Design the gear that takes the drive from the wheel axle of a push-along toy, 100,000 a year. Taking z = 0 at the gear train's mid-plane, the axle has a 3.8 mm seat whose knurl stands 0.1 mm proud all round, a 5.5 mm collar facing the gear at z −2.5, and bearing faces at z ±4; the mating gear has 14 teeth of module 0.75 at 20°, is 4 mm wide, floats 0.2 mm each way and sits 9.75 mm from the axle. It turns at up to 350 rpm in either direction, lightly greased, with at most 12 N at the teeth.

The centre distance fixes the count: 9.75 × 2 / 0.75 − 14 = 12 teeth. I mould it in acetal, which runs quietly against plastic gears with little grease.

The teeth are 5 mm wide, against 4 mm on the mate. The axle can shift 0.2 mm and the mating gear 0.2 mm, so the full 4 mm stays in mesh. At 12 N the root sees 12 / (4 × 0.75 × 0.245) = 16 MPa. Backlash of 0.15 mm allows for moulding spread, and the roots are rounded to 0.25 mm.

The bore is 3.72 mm, so the knurl bites into the plastic. A 6 mm hub lengthens the bore to 6.3 mm, of which 6 mm grips beyond the 0.3 mm lead-in, and ends at z 3.8, 0.2 mm from the bearing, where it serves as the thrust face. The bore's lead-in is on the plain face, which goes on first and stops at the collar.

CAD program (CadQuery, mm):

```python
"""Pinion."""

import math
import cadquery as cq

GRIP = 0.08
PINION_SEAT_D = 3.8
COLLAR_T = 1.3
MODULE = 0.75
PRESSURE_ANGLE = 20
BACKLASH = 0.15
ROOT_R = 0.25
PINION_TEETH = 12
PINION_W = 5
PINION_HUB_D = 6


def polar(r, angle):
    return r * math.cos(math.radians(angle)), r * math.sin(math.radians(angle))


def bore(body, d, lead_in=0.3):
    """A hole up through the body, with a chamfer at its mouth."""
    return body.faces("<Z").workplane(origin=(0, 0, 0)).cskHole(d, d + 2 * lead_in, 90)


def toothed(count, bottom, width):
    """An involute wheel, with a tooth on +x."""
    pitch, angle = MODULE * count / 2, math.radians(PRESSURE_ANGLE)
    base, tip, root = pitch * math.cos(angle), pitch + MODULE, pitch - 1.25 * MODULE

    def half(r):
        roll = math.acos(min(base / r, 1))
        return math.degrees((math.pi * MODULE - BACKLASH) / 4 / pitch + math.tan(angle) - angle - math.tan(roll) + roll)

    radii = [base + (tip - base) * f for f in (0, 0.2, 0.55, 1)]
    step = 360 / count
    outline = cq.Workplane("XY").workplane(offset=bottom).moveTo(*polar(root, -half(base)))
    for k in range(count):
        mid = k * step
        rising = [polar(r, mid - half(r)) for r in radii]
        falling = [polar(r, mid + half(r)) for r in reversed(radii)]
        outline = (
            outline.lineTo(*rising[0])
            .spline(rising[1:], includeCurrent=True)
            .threePointArc(polar(tip, mid), falling[0])
            .spline(falling[1:], includeCurrent=True)
            .lineTo(*polar(root, mid + half(base)))
            .threePointArc(polar(root, mid + step / 2), polar(root, mid + step - half(base)))
        )
    return (
        outline.close()
        .extrude(width)
        .edges("|Z")
        .filter(lambda e: math.hypot(e.Center().x, e.Center().y) < root + 0.01)
        .fillet(ROOT_R)
    )


pinion = toothed(PINION_TEETH, -PINION_W / 2, PINION_W)
pinion = pinion.faces(">Z").workplane(origin=(0, 0, 0)).circle(PINION_HUB_D / 2).extrude(COLLAR_T)
pinion = bore(pinion, PINION_SEAT_D - GRIP)

result = pinion
```
